Coils must not touch the steel at either end of a servo motor's stator. One part should serve both ends; 100,000 are needed a year. Heights run from the stack's end face.
- Stack: 36 mm outside, 22.8 bore, twelve teeth 2.5 wide, every 30°. Slots 1.5 wide at the mouth, bottoms at radius 16.7. One groove outside, 1.9 wide, 0.55 deep, on a tooth's centreline. As the stator slides into the housing, the groove passes over a key pin that reaches 0.45 mm into it.
- Slot liners, 0.15 thick, stand 1.5 mm out of the stack.
- Needle-wound coils build up 2.6 mm over each tooth.
- At one end, twelve 0.6 mm pins stand on the teeth's centrelines on a 32.6 circle. Each needs 1 mm free for wire wraps, below a ring board that rests at 4.8 mm.
- Housing, at the front end: inside the shoulder that stops the stack, a 35.4 mm bore up to a height of 3.9 mm, then 34 mm. In its middle a bearing boss, 22.3 mm across, comes down to 3.7 mm. Rotor: 22.2 mm.
- Winding at about 108 °C, later potted in epoxy.

It needs insulation, fine detail and stiffness against winding tension, so I mould it in flame-retardant PBT-GF30.

Its plan follows the teeth and slots. Beds 1.5 mm thick lift the coils off the steel and match the liners' laps, which also locate the part. Inner fences and an outer rim keep the turns on their beds.

The fences alone rise to 4.8 mm and carry the board. The coils reach 1.5 + 2.6 = 4.1 mm, so 0.7 mm stays free under it. Rim and pin bosses stop at 3.8 mm, which bares 1 mm of each pin for its wraps and clears the step in the housing's bore by 0.1 mm. The coils stand 0.3 mm higher than the rim, so their last layer must end short of the bosses. The bosses are 2.2 mm wide at the foot, with holes 2 mm deep. They are moulded on both ends' parts, so one tool serves both.

The outside is 35.1 mm. The gate lies on a flat sunk 0.35 mm into the rim, which leaves its vestige 0.5 mm of room inside the 35.4 mm bore.

The walls narrow away from the stack by 0.5°, and the gate's flat by 1°. Straight walls up to 4.8 mm high would drag on the tool as the part leaves it. The draft takes up to 0.04 mm off each side of a fence at its top, where 0.73 of its 0.8 mm thickness stays. The pins' holes narrow from 0.64 mm at the mouth to 0.605 mm at the bottom, and still take the 0.6 mm pins.

The model, in build123d:

```python
"""End insulator."""

from math import cos, radians, sin
from build123d import *

teeth, first_tooth = 12, 30
stator_d = 36
stator_bore = 22.8
tooth_w, shoe_at, yoke_r, slot_mouth, slot_r = 2.5, 12.1, 16.7, 1.5, 0.5
key_groove_w, key_groove_depth, key_angle = 1.9, 0.55, 90
liner_t = 0.15
insulator_d, insulator_bore, insulator_t, insulator_h, ring_stand_off = 35.1, 22.9, 1.5, 3.8, 1
insulator_fence_at = shoe_at + liner_t
gate_flat_at = 17.2  # the insulator's gate lies on a flat, 0.5 inside the housing's shoulder
pin_d = 0.6
pin_circle = 32.6
pin_depth = 2
pin_boss_d = 2.2
pin_play = 0.04
draft, gate_flat_draft = 0.5, 1  # the walls narrow away from the stack
rim_at = yoke_r + 0.03  # clear of the slots' bottoms, which lean out by 0.013 up to the beds
half_pitch = 180 / teeth


def polar(r, angle):
    return r * cos(radians(angle)), r * sin(radians(angle))


def both_sides(half):
    return half + [(x, -y) for x, y in reversed(half)]


def level(z, down=False):
    return Plane((0, 0, z), x_dir=(1, 0, 0), z_dir=(0, 0, -1 if down else 1))


def lean(height):
    """How far the draft moves a wall over a height."""
    return height * sin(radians(draft)) / cos(radians(draft))


def slot_outline(inset=0):
    """One slot about the x axis, from its mouth in the bore to its round bottom; inset moves all its walls inward."""
    along, across = Vector(*polar(1, half_pitch)), Vector(*polar(1, half_pitch - 90))
    mouth, lip_at = slot_mouth / 2 - inset, shoe_at + inset
    under_shoe, in_yoke = (along * at + across * (tooth_w / 2 + inset) for at in (lip_at, stator_d))
    lip_x = (lip_at - mouth * along.Y) / along.X
    with BuildSketch() as slot:
        Polygon(*reversed(both_sides([(stator_bore / 2 - 1, mouth), (lip_x, mouth), (under_shoe.X, under_shoe.Y), (in_yoke.X, in_yoke.Y)])), align=None)
        with Locations(Rot(0, 0, 180)):
            Circle(yoke_r - inset, mode=Mode.INTERSECT)
        fillet([v for v in slot.vertices() if v.X > shoe_at + 1 and abs(v.Y) > 1], slot_r - inset)
    return slot.sketch


def key_groove(play=0):
    """The one groove that runs along the whole stator, over the key pin."""
    with BuildSketch() as groove:
        with PolarLocations(stator_d / 2, 1, key_angle):
            RectangleRounded(2 * (key_groove_depth + play), key_groove_w + 2 * play, 0.25)
    return groove.sketch


def drafted(outline, height):
    """A solid with leaning walls; outline draws its section from how far they have leant."""
    with BuildPart() as body:
        loft([outline(0), Pos(0, 0, height) * outline(lean(height))], ruled=True)
    return body.part


def pin_boss(leant=0):
    """The boss on the tooth that lies along x, joined to the insulator's rim."""
    r = pin_boss_d / 2 - leant
    with BuildSketch() as boss:
        with Locations((pin_circle / 2, 0)):
            Circle(r)
            Rectangle(r, 2 * r, align=(Align.MIN, Align.CENTER))
    return boss.sketch


height = insulator_h + ring_stand_off
slot = drafted(lambda leant: slot_outline(-leant), height)
groove = drafted(lambda leant: key_groove(0.1 + leant), height)
boss = drafted(pin_boss, insulator_h)

# The room over the coils' beds lies between the inner fences and the rim, whose bosses hold the pins
with BuildPart() as beds:
    with BuildSketch(Plane.XZ):
        Polygon((0, insulator_t), (rim_at, insulator_t), (rim_at + lean(insulator_h), insulator_t + insulator_h), (0, insulator_t + insulator_h), align=None)
    revolve(axis=Axis.Z)
    with BuildSketch(level(insulator_t)):
        RegularPolygon(insulator_fence_at, teeth, major_radius=False, rotation=half_pitch)
    extrude(amount=insulator_h, taper=draft, mode=Mode.SUBTRACT)
    with Locations((0, 0, insulator_t)), PolarLocations(0, teeth, first_tooth):
        add(boss, mode=Mode.SUBTRACT)

with BuildPart() as insulator:
    with BuildSketch(Plane.XZ):
        Polygon((insulator_bore / 2, 0), (insulator_d / 2, 0), (insulator_d / 2 - lean(height), height), (insulator_bore / 2 + lean(height), height), align=None)
    revolve(axis=Axis.Z)
    with PolarLocations(0, teeth, first_tooth + half_pitch):
        add(slot, mode=Mode.SUBTRACT)
    add(groove, mode=Mode.SUBTRACT)
    add(beds.part, mode=Mode.SUBTRACT)
    # Only the fences rise to the connection ring, and leave the pins free for the wire
    with BuildSketch(level(insulator_h)):
        Circle(stator_d / 2)
        Circle(pin_circle / 2 - pin_boss_d, mode=Mode.SUBTRACT)
    extrude(amount=ring_stand_off, mode=Mode.SUBTRACT)
    with BuildSketch(level(insulator_h)):
        with PolarLocations(pin_circle / 2, teeth, first_tooth):
            Circle((pin_d + pin_play) / 2)
    extrude(amount=-pin_depth, taper=draft, mode=Mode.SUBTRACT)
    # Flat that sinks the gate, so that its vestige passes the housing's shoulder
    split(bisect_by=Plane((gate_flat_at, 0, 0), z_dir=(cos(radians(gate_flat_draft)), 0, sin(radians(gate_flat_draft)))), keep=Keep.BOTTOM)

result = insulator.part
```
